Two planetary stages of a robot's 25 N m joint drive run inside this fixed gear: three 20-tooth planets 12.6 mm from the axis, 1.7 to 7.7 mm behind the output bearing, and three 17-tooth planets 13.65 mm from it, 10.7 to 14.7 mm behind, all of module 0.7 with a pressure angle of 20°. It sits in an aluminium housing with a 45.99 mm bore, between the bearing (turning inner ring up to 38.5 mm across, fixed outer ring from 38.6) and a thin washer at 14.8 mm. A 3 x 3 x 14 mm key, whose inner face is 21.8 mm from the axis, takes the reaction of 23.4 N m; the gears run in grease, the housing may reach 80 °C, and 56,000 are needed a year.

Both sets of planets reach the same pitch circle: 2 x (12.6 + 7) = 2 x (13.65 + 5.95) = 39.2 mm, or 56 teeth. So one toothing serves both stages, and a broach cuts it in one pass through a turned blank of 42CrMo4.

A planet of the slower stage presses on a tooth with 25 x 56/72 / 3 / 0.0196 = 331 N, which calls for steel rather than teeth in the aluminium housing.

The outside is 46.06 mm, a press of 0.07 mm. A housing 60 K warmer grows about 0.03 mm more than the gear, so the gear stays centred. The press is not trusted with torque; the key takes 23.4 / 0.023 = 1,017 N. Its way runs the full length, and 1.3 mm of steel remains between it and the tooth gaps.

At the front a recess 41.6 mm wide and 1.5 mm deep clears the bearing's turning ring, so the gear touches only the fixed one.

CAD program (CadQuery, mm):

```python
"""Small ring gear. Z points forward and counts from the drive's output face: the gear meets the output bearing at z = -7.5 and the washer at -22.3."""

import math
import cadquery as cq

EDGE = 0.3  # lead-in chamfer


def polar(r, angle):
    return r * math.cos(math.radians(angle)), r * math.sin(math.radians(angle))


def spaced(count, first=0):
    return [first + k * 360 / count for k in range(count)]


def tooth_marks(module, teeth, tip, root, play):
    """One involute tooth on +X, pressure angle 20: (radius, half angle) from root to tip. tip and root are in modules from the pitch circle."""
    pitch, pressure = module * teeth / 2, math.radians(20)
    base = pitch * math.cos(pressure)
    low, high = pitch - root * module, pitch + tip * module
    involute = lambda a: math.tan(a) - a
    half = lambda r: math.degrees((math.pi * module / 2 - play) / (2 * pitch) + involute(pressure) - involute(math.acos(base / r)))
    return [(r, half(r)) for r in (low, (low + high) / 2, high)]


module, teeth = 0.7, 56
face, bearing = -2.5, (35, 46, 5)
key, key_in, key_angle = 3, 21.8, 135
neck, web = -9, (-22.6, -24.7)
KEY_PLAY = 0.03  # of the parallel keys (DIN 6885 B) in their keyways
BEARING_PRESS = 0.01
THRUST = 0.3
RING_PRESS = 0.07  # keeps the ring centred when the housing is hot; the keys take the torque

front = face - bearing[2]
rear = web[0] + THRUST
gear_seat = bearing[1] - BEARING_PRESS  # the housing's bore for the ring gears and the output bearing


def ring_profile():
    """The blank. A ring that lies against the output bearing is recessed to clear its inner ring."""
    out, tip, recess = (gear_seat + RING_PRESS) / 2, module * (teeth / 2 - 0.8), module * (teeth / 2 + 1.25) + 0.3
    return [(out - EDGE, front), (out, front - EDGE), (out, rear + EDGE), (out - EDGE, rear), (tip, rear),
            (tip, neck), (recess, neck), (recess, front)]


def ring_gaps():
    marks = tooth_marks(module, teeth, 1.25, 0.85, -0.06)
    outline = cq.Workplane("XY", origin=(0, 0, rear))
    for a in spaced(teeth):
        rise, fall = [polar(r, a - h) for r, h in marks], [polar(r, a + h) for r, h in marks[::-1]]
        outline = outline.lineTo(*rise[0]) if a else outline.moveTo(*rise[0])
        outline = outline.threePointArc(*rise[1:]).lineTo(*fall[0]).threePointArc(*fall[1:])
    return outline.close().extrude(front - rear)


def keyway():
    """The room of the key, half in the ring gear and half in the housing."""
    return (
        cq.Workplane("XY", origin=(0, 0, rear))
        .transformed(rotate=(0, 0, key_angle))
        .center(key_in + key / 2, 0)
        .rect(key + 2 * KEY_PLAY, key + KEY_PLAY)
        .extrude(front - rear)
    )


ring = (
    cq.Workplane("XZ")
    .polyline(ring_profile())
    .close()
    .revolve(360, (0, 0, 0), (0, 1, 0))
    .cut(ring_gaps())
    .cut(keyway())
)

result = ring
```
